Once the cables are coiled inside a robot's shoulder cap, its open side has to be shut. The cover must go on and come off by hand, without loose fasteners. Datum: the cap's axis as z, with z = 0 on its back face; sizes in mm.

- Cap: 50 diameter, front face at z = 36, front edge R10; the cover completes this outline
- Opening: 253.7° round the axis, from a seat at z = 5 to the front face's edge at radius 15
- That edge has a groove 0.8 deep, its upper ledge at z = 34.7, straight for 0.5 and then sloping out at 45°
- Cables reach out to radius 21 and may press lightly outward
- A fixed finger, past which the cap turns, reaches into it through a curved slot in its back, up to z = 5 and out to radius 22.1
- The cap turns at up to 45°/s; the cover carries no other load
- Indoors
- 50 a year

The opening runs more than halfway round, so the cover can be a springy open ring that grips the cap by itself. I print it in PA12, which bends enough to snap on and needs no mould.

The wall is 3 mm and follows the cap's 50 mm outline and R10 front edge. Its inside at 22 mm radius clears the cables by 1 mm. The ring spans 252.8°, leaving 0.2 mm at either end. That is too narrow for a fingernail, which is about 0.5 mm thick, so with plain ends the cover would not come off by hand. Each end therefore has a notch in the outside of the wall, 12 mm high, 3 mm wide and 2 mm deep. It lies just below the R10 edge, as near the barb as the straight wall allows. From its floor a slot 1 mm thick runs on for 2 mm behind the outermost 1 mm of the wall, so that a nail can get behind that and prise it outward until the barb is free. The innermost 1 mm stays whole and keeps the cap shut.

A small barb runs along the inner edge. It reaches 0.6 mm behind the rim of the cap's face. Its underside slopes at 45°, so pressing the cover on spreads the ring. Its upper side is square and meets the groove's ledge if the cover is pulled. A 0.6 mm chamfer inside the lower edge keeps it about 0.35 mm clear of the fixed finger.

The model, in FreeCAD:

```python
"""Shoulder cover. Here the cap's back face lies at z = 35.5, not at 0."""

import math
import FreeCAD as App
import Part
from FreeCAD import Vector

PRINT_PLAY, PRINT_LEAD_IN = 0.2, 0.6
SHELL_FACE_Z, JOINT_GAP = 31, 4.5
SOCKET = 36
CAP_EDGE_R = 10
SHOULDER_CAP_D = 50
SHOULDER_INNER_R = 5
SHOULDER_BLEND = 10
CAP_WALL = 3
COVER_BEAD, COVER_BEAD_TIP, COVER_BEAD_Z = 0.8, 0.3, 70.2  # the barb by which a cap's cover snaps in, and its ledge
NAIL_NOTCH, NAIL_SLOT, NAIL_LIP = (3, 12, 2), 2, 1  # width, height and depth; how far the slot runs on, and the wall outside it
CAP_Z = SHELL_FACE_Z + JOINT_GAP


def round_half_angle(d, blend):
    """Half the angle of a cap's round, up to the blends into its socket."""
    return 180 - math.degrees(math.asin((SOCKET / 2 + blend) / (d / 2 + blend)))


def barb(r, ledge, tip):
    """(radius, z) corners of a cover's barb or its groove: a square ledge above, and a ramp of 45 degrees below."""
    return [(r, ledge), (r - COVER_BEAD, ledge), (r - COVER_BEAD, ledge - tip), (r, ledge - tip - COVER_BEAD)]


def polyline(points):
    """Edges through (radius, z) points in the XZ plane."""
    return Part.makePolygon([Vector(x, 0, z) for x, z in points]).Edges


def revolve(edges, start, arc):
    """Solid from a closed profile in the XZ plane, turned about Z from the start angle through the arc."""
    face = Part.Face(Part.Wire(edges))
    solid = face.revolve(Vector(0, 0, 0), Vector(0, 0, 1), arc)
    return solid.rotated(Vector(0, 0, 0), Vector(0, 0, 1), start)


d = SHOULDER_CAP_D
blend = SHOULDER_BLEND
inner_r = SHOULDER_INNER_R

r, seat, bend = d / 2, CAP_Z + inner_r, CAP_Z + SOCKET - CAP_EDGE_R
edge, half_angle = r - CAP_EDGE_R + PRINT_PLAY, round_half_angle(d, blend) - math.degrees(PRINT_PLAY / r)


def edge_arc(radius):
    """Arc of the cap's rounded edge, from the bend up to the cover's inner edge."""
    centre = Vector(r - CAP_EDGE_R, 0, bend)
    diagonal = radius * math.sqrt(0.5)
    top = Vector(edge, 0, bend + math.sqrt(radius**2 - PRINT_PLAY**2))
    return Part.Arc(centre + Vector(radius, 0, 0), centre + Vector(diagonal, 0, diagonal), top).toShape(), (top.x, top.z)


outer_arc, outer_top = edge_arc(CAP_EDGE_R)
inner_arc, inner_top = edge_arc(CAP_EDGE_R - CAP_WALL)
profile = [outer_arc]
profile += polyline([outer_top] + barb(edge, COVER_BEAD_Z - PRINT_PLAY, COVER_BEAD_TIP) + [inner_top])
profile += [inner_arc]
profile += polyline([(r - CAP_WALL, bend), (r - CAP_WALL, seat + PRINT_LEAD_IN), (r - CAP_WALL + PRINT_LEAD_IN, seat), (r, seat), (r, bend)])
cover = revolve(profile, 180 - half_angle, 2 * half_angle)

# at each end a slot inside the wall, then the notch that opens it to a fingernail; the two cuts overlap
width, height, depth = NAIL_NOTCH
for end in (180 - half_angle, 180 + half_angle):
    for r0, r1, length in ((r - depth, r - NAIL_LIP, width + NAIL_SLOT), (r - (depth + NAIL_LIP) / 2, r + 1, width)):
        angle = math.degrees(length / r)
        section = polyline([(r0, bend - height), (r1, bend - height), (r1, bend), (r0, bend), (r0, bend - height)])
        cover = cover.cut(revolve(section, end - angle, 2 * angle))

result = cover.removeSplitter()
Part.show(result)
```
